A welding robot's wrist nods ±119° between two forearm cheeks and carries the turning tool flange. A 24 mm torch cable runs through its middle. The origin is where the nod axis crosses the tool axis.

- Far side: gear unit output at 28, pilot 38, six M5 threads on a 27 circle, a 3 mm dowel. The unit's body, 62 across, surrounds it from 33 outward.
- Near side: trunnion seat at 57.5, pilot 44, four M3 screws on 51. A bevel pair works inside it.
- Front: bearing ring at 110, outside 114, pilot 86, eight M4 screws on 100. Behind it turns a ring gear, 71.4 across, from 96 to 106.
- Cable liner: plastic, 38 across and bored 32, pressed into the head from 65 to 94; it keeps the cable off the ring gear and its grease.
- Pinion cartridge: 27 across, from 24 to 92.5 forward, 42 to the near side and 0.3 off the middle plane; it is turned for adjustment, then locked.
- Cheeks: 61.5 from the middle, with bosses round the nod axis that come in to 59.5; the near one is 88 across.
- Peak 56 N m nodding, 30 N m rolling, 10 kg payload. Greased gears. 400 a year.

The cable needs the middle, so the housing is a round head on two ears with a gap of at least 37 mm between them. This shape and 400 a year suit a sand casting in A356. It is cast without cores and fed through the head; the gear room and bores are machined from four sides.

The far ear is bored as an 82 mm cup round the gear unit, with a 7 mm web under the six screw heads. At 56 N m each screw must hold 56/0.0135/6 = 690 N by friction, which M5 does.

The near ear has a 44 mm bore for trunnion and bevels. It is open toward the middle for access and later capped. The cartridge lies in a 27 mm bore inside a bulge on the near side. With the cheek so close, only 2 mm of metal remains outside it at the thinnest place. The cheek's boss reaches 44 mm out from the nod axis. Left as cast at 58.5, the bulge would have only 59.5 - 58.5 = 1 mm of air there, and a sand casting can be out by as much. So the near face is milled to 57.5 over 92 mm across, 46 mm out, which gives 59.5 - 57.5 = 2 mm of air at the boss and still leaves 57.5 - 55.5 = 2 mm of wall. Farther out the bulge stays as cast, with 61.5 - 58.5 = 3 mm of air. Two M5 set screws lock the cartridge, and two plugged holes let grease in and out.

The part in CadQuery (millimetres):

```python
"""Wrist housing."""

import math
import cadquery as cq

CENTRE = ((0, 0),)
PITCH = {3: 0.5, 4: 0.7, 5: 0.8, 6: 1.0, 8: 1.25, 10: 1.5, 12: 1.75, 16: 2.0, 24: 3.0}
CLEAR = {3: 3.4, 4: 4.5, 5: 5.5, 6: 6.6, 8: 9, 10: 11, 16: 18}
TAP_DRILL = {3: 2.5, 4: 3.3, 5: 4.2, 6: 5.0, 8: 6.8, 10: 8.5, 12: 10.2}
DRILL_POINT, RUN_OUT = 140, 3  # degrees; pitches that a blind hole is drilled past its thread
DRAFT = math.tan(math.radians(1.5))
STOCK = 2.5  # on cast faces that are machined
PIN_PRESS = 0.02


def point(axis, u, v, h):
    return cq.Vector(*{"x": (h, u, v), "y": (u, h, v), "z": (u, v, h)}[axis])


def ring(pcd, count, start=0):
    angles = [math.radians(start + 360 * k / count) for k in range(count)]
    return tuple((pcd / 2 * math.cos(a), pcd / 2 * math.sin(a)) for a in angles)


def rounded(before, corner, after, r):
    """The ends of the arc that rounds a corner."""
    c = cq.Vector(*corner)
    a, b = ((cq.Vector(*p) - c).normalized() for p in (before, after))
    length = r / math.tan(a.getAngle(b) / 2)
    return [(p.x, p.y) for p in (c + a * length, c + b * length)]


def turned(profile, axis="z", at=CENTRE):
    """A profile of corners (radius, height) revolved about the axis."""
    plane = {"x": "YX", "y": "XY", "z": "XZ"}[axis]
    solid = cq.Workplane(plane).polyline(profile).close().revolve(360, (0, 0, 0), (0, 1, 0)).val()
    return cq.Workplane().newObject([solid.moved(cq.Location(point(axis, u, v, 0))) for u, v in at])


def rod(d, h0, h1, axis="z", at=CENTRE):
    return turned([(0, h0), (d / 2, h0), (d / 2, h1), (0, h1)], axis, at)


def bore(axis, d, mouth, floor, at=CENTRE, lead=0, pointed=0):
    """A round seat, spot face or hole; pointed: the angle of the drill's point in which it ends."""
    r, way = d / 2, math.copysign(1, floor - mouth)
    profile = [(0, mouth), (r, mouth), (r, floor), (0, floor)]
    if pointed:
        profile[3] = (0, floor + way * r / math.tan(math.radians(pointed / 2)))
    if lead:
        profile[1:2] = [(r + lead, mouth), (r, mouth + way * lead)]
    return turned(profile, axis, at)


def tap(axis, d, mouth, floor, at=CENTRE, blind=True):
    """A thread from mouth to floor."""
    r, way = d / 2, math.copysign(1, floor - mouth)
    profile = [(0, mouth), (r, mouth), (r, floor), (0, floor)]
    if blind:
        core, end = TAP_DRILL[d] / 2, floor + way * RUN_OUT * PITCH[d]
        profile[3:] = [(core, floor), (core, end), (0, end + way * core / math.tan(math.radians(DRILL_POINT / 2)))]
    return turned(profile, axis, at)


def mark(axis, at, skin, out=1):
    """A zero mark: a dimple that faces its mate across the joint when the axis stands at zero."""
    return bore(axis, 3, skin + 2 * out, skin - 1.5 * out, (at,), pointed=DRILL_POINT)


J5_OD = 80
J5_OUT_Y, J5_OUTPUT, J5_OUT_PCD, J5_PIN = 28, 38, 27, (3, 8)
J5_BEARING = (60, 78, 10)
HEAD_R, HEAD_X, EAR_Y, FAR_EAR_R, NEAR_EAR_R, STEM, BULGE = 57, (-64, -110), (20, 57.5), 46, 31, 26, 58.5
GEAR_MODULE = 1
J6_TEETH = (14, 70)
PINION_Y = -GEAR_MODULE * sum(J6_TEETH) / 2
PINION_SLEEVE_D, PINION_SLEEVE_X, ECCENTRIC = 27, (24, 92.5), 0.3  # a turn of 15 degrees moves the pinion 0.08 toward the ring gear
EAR_BORE = 44
EAR_FLOOR = 22
ACCESS_D = 36
TRUNNION_PCD = 51
HEAD_PCD = 100
HEAD_PILOT = 86
HOLLOW = 36
GEAR_X = (96, 106)
HUB_END_X = 107
PINION_AT, SLEEVE_AT = (PINION_Y, 0), (PINION_Y, ECCENTRIC)
SLEEVE_SCREWS, GREASE_PLUGS = ((-44, PINION_Y), (-56, PINION_Y)), ((0, -40), (-100, 0))


def cheeks(inner, outer):
    """Two drafted cheeks, from inner to outer on both sides."""
    fall = 50 * DRAFT
    return (
        cq.Workplane("YZ", origin=(-120, 0, 0))
        .polyline([(inner + fall, -50), (outer - fall, -50), (outer, 0), (outer - fall, 50), (inner + fall, 50), (inner, 0)])
        .close()
        .extrude(180)
        .mirror("XZ", union=True)
    )


def wrist_outside():
    inner, outer = EAR_Y[0] - 1.5, EAR_Y[1] + STOCK + 0.8
    ears = (
        rod(2 * FAR_EAR_R, 0, outer + 2, "y")
        .union(rod(2 * NEAR_EAR_R, -outer - 2, 0, "y"))
        .intersect(cheeks(inner, outer))
    )

    (x0, z0), (x1, z1) = rounded((HEAD_X[0], 44), (-36, STEM), (0, STEM), 30)
    stems = (
        cq.Workplane("XZ", origin=(0, outer, 0))
        .moveTo(HEAD_X[0] - 20, 44)
        .lineTo(HEAD_X[0], 44)
        .lineTo(x0, z0)
        .tangentArcPoint((x1, z1), relative=False)
        .lineTo(0, STEM)
        .lineTo(0, -STEM)
        .lineTo(x1, -z1)
        .tangentArcPoint((x0, -z0), relative=False)
        .lineTo(HEAD_X[0], -44)
        .lineTo(HEAD_X[0] - 20, -44)
        .close()
        .extrude(2 * outer)
        .intersect(turned([(0, HEAD_X[0] - 22), (HEAD_R - 4, HEAD_X[0] - 22), (HEAD_R - 4, HEAD_X[0] - 2), (78, -20), (78, 10), (0, 10)], "x"))
        .intersect(cheeks(inner + 1, EAR_Y[1] - 2))
    )

    face = HEAD_X[1] - STOCK - 1
    slab = (
        cq.Workplane("XZ", origin=(0, 70, 0))
        .polyline([(face + 1.6, -60), (HEAD_X[0] - 1.6, -60), (HEAD_X[0], 0), (HEAD_X[0] - 1.6, 60), (face + 1.6, 60), (face, 0)])
        .close()
        .extrude(140)
    )
    start, end = rounded((30, HEAD_X[0] + 1.5), (HEAD_R - 1, HEAD_X[0] - 2), (HEAD_R, HEAD_X[1] - 6), 8)
    head = (
        cq.Workplane("YX")
        .moveTo(0, HEAD_X[0] + 1.5)
        .lineTo(30, HEAD_X[0] + 1.5)
        .lineTo(*start)
        .tangentArcPoint(end, relative=False)
        .lineTo(HEAD_R, HEAD_X[1] - 6)
        .lineTo(0, HEAD_X[1] - 6)
        .close()
        .revolve(360, (0, 0, 0), (0, 1, 0))
        .union(rod(2 * (BULGE + PINION_Y), HEAD_X[1] - 6, -10, "x", (PINION_AT,)))
        .intersect(slab)
        .union(rod(2 * (BULGE + PINION_Y), HEAD_X[0] - 8, -10, "x", (PINION_AT,)))
    )
    return ears.union(stems).union(head)


result = (
    wrist_outside()
    # head face, pilot, gear room and hollow
    .cut(bore("x", 2 * HEAD_R + 16, HEAD_X[1] - STOCK - 2, HEAD_X[1]))
    .cut(bore("x", HEAD_PILOT, HEAD_X[1], -HUB_END_X + 0.2, lead=0.5))
    .cut(bore("x", 76, -HUB_END_X + 0.2, -GEAR_X[0] + 2))
    .cut(bore("x", HOLLOW + 2, -GEAR_X[0] + 2, HEAD_X[0] + 4))
    # sleeve bore and shoulder
    .cut(bore("x", PINION_SLEEVE_D, HEAD_X[1], -PINION_SLEEVE_X[0], (SLEEVE_AT,)))
    .cut(bore("x", PINION_SLEEVE_D - 4, -PINION_SLEEVE_X[0], -14, (SLEEVE_AT,)))
    # head screws
    .cut(tap("x", 4, HEAD_X[1], HEAD_X[1] + 11.5, ring(HEAD_PCD, 8, 22.5)))
    # far face and cup
    .cut(bore("y", 2 * FAR_EAR_R + 8, EAR_Y[1] + STOCK + 2, EAR_Y[1]))
    .cut(bore("y", J5_OD + 2, EAR_Y[1], J5_OUT_Y + 2))
    # output pilot, output holes and dowel hole
    .cut(bore("y", J5_OUTPUT, J5_OUT_Y + 2, J5_OUT_Y, lead=0.5))
    .cut(bore("y", CLEAR[5], J5_OUT_Y, EAR_Y[0] - 3, ring(J5_OUT_PCD, 6)))
    .cut(bore("y", J5_PIN[0] - PIN_PRESS, J5_OUT_Y, EAR_Y[0] - 3, ring(J5_OUT_PCD, 1, 30)))
    # near face; also takes the bulge down where it passes the cheek's boss, 88 across
    .cut(bore("y", J5_BEARING[1] + 14, -EAR_Y[1] - STOCK - 2, -EAR_Y[1]))
    # bevel room, cap seat and head seat
    .cut(bore("y", EAR_BORE, -EAR_Y[1], -EAR_FLOOR, lead=0.5))
    .cut(bore("y", ACCESS_D, -EAR_FLOOR, -EAR_Y[0] + 3))
    .cut(bore("y", ACCESS_D, EAR_Y[0] - 3, EAR_Y[0] + 1))
    # sleeve screw wells and sleeve screws
    .cut(bore("z", 10, 46, 23, SLEEVE_SCREWS))
    .cut(tap("z", 5, 23, PINION_SLEEVE_D / 2 - 0.5, SLEEVE_SCREWS, False))
    # grease inlet, grease outlet well and grease outlet
    .cut(tap("z", 5, NEAR_EAR_R + 1, EAR_BORE / 2 - 1, GREASE_PLUGS[:1], False))
    .cut(bore("z", 7, HEAD_R + 1, HEAD_R - 9, GREASE_PLUGS[1:]))
    .cut(tap("z", 5, HEAD_R - 9, 37, GREASE_PLUGS[1:], False))
    # J5 zero mark
    .cut(mark("z", (0, EAR_Y[1] - 5), FAR_EAR_R))
    # trunnion screws
    .cut(tap("y", 3, -EAR_Y[1], -EAR_Y[1] + 8, ring(TRUNNION_PCD, 4, 45)))
)
```
